- One of two upright walls of a robot's pedestal, which stands on a moulding machine and carries a long beam out to one side.
- Datum: underside of the foot, z = 0; x runs along the beam.
- Below: foot plate, top face at z = 19, x from -140 to 145.
- Above: beam seat plate, underside at z = 345, x from -181 to 956. Both plates are 160 wide; this wall's outer face lies 76 from their middle.
- Two 6 mm cross webs join its inner face: one upright at x = -82 to -76, one with its outer face along (88, 19), (88, 212), (915, 303), (943, 341).
- Worst load, this wall's half: 650 N down at x = 1,220, brought in by the beam.
- Indoors, oil mist. 300 a year.

The load hangs far outside the foot, so this wall is a bracket: a broad upright with a wing that tapers toward its tip.

I laser-cut it from 8 mm S235. It welds readily, and the outline costs nothing extra to cut. The wing is 48 mm deep at x = 918. There, with no help from beam or webs, the stress is 650 × 302/(8 × 48²/6) = 64 MPa, far below yield.

The lower edge runs 6 mm outside the folded web, which leaves a ledge for the fillet weld. Top and bottom edges stop 3 to 6 mm short of the ends of both flange plates for the same reason.

The inner corner under the wing, where the load turns down into the foot, has a radius of 100 mm; the rear edge has 150. A sharp corner there would gather stress at every landing of the arms. The plate has no holes: everything joins it by welding, and the pedestal is faced afterwards.

The model, in CadQuery:

```python
"""Front side."""

import cadquery as cq

FLANGE_T = 19
WING_TOP = 345
SIDE_Y = 76
SIDE_T = 8
SIDE_OUTLINE = [(-134, FLANGE_T), (142, FLANGE_T), (142, 212, 100), (918, 297, 6), (953, WING_TOP), (-178, WING_TOP), (-134, 187, 150)]

result = (
    cq.Workplane("XZ", origin=(0, -SIDE_Y, 0))
    .polyline([c[:2] for c in SIDE_OUTLINE])
    .close()
    .extrude(-SIDE_T)
)

for x, z, radius in (c for c in SIDE_OUTLINE if len(c) == 3):
    corner = cq.selectors.NearestToPointSelector((x, SIDE_T / 2 - SIDE_Y, z))
    result = result.edges("|Y").edges(corner).fillet(radius)
```
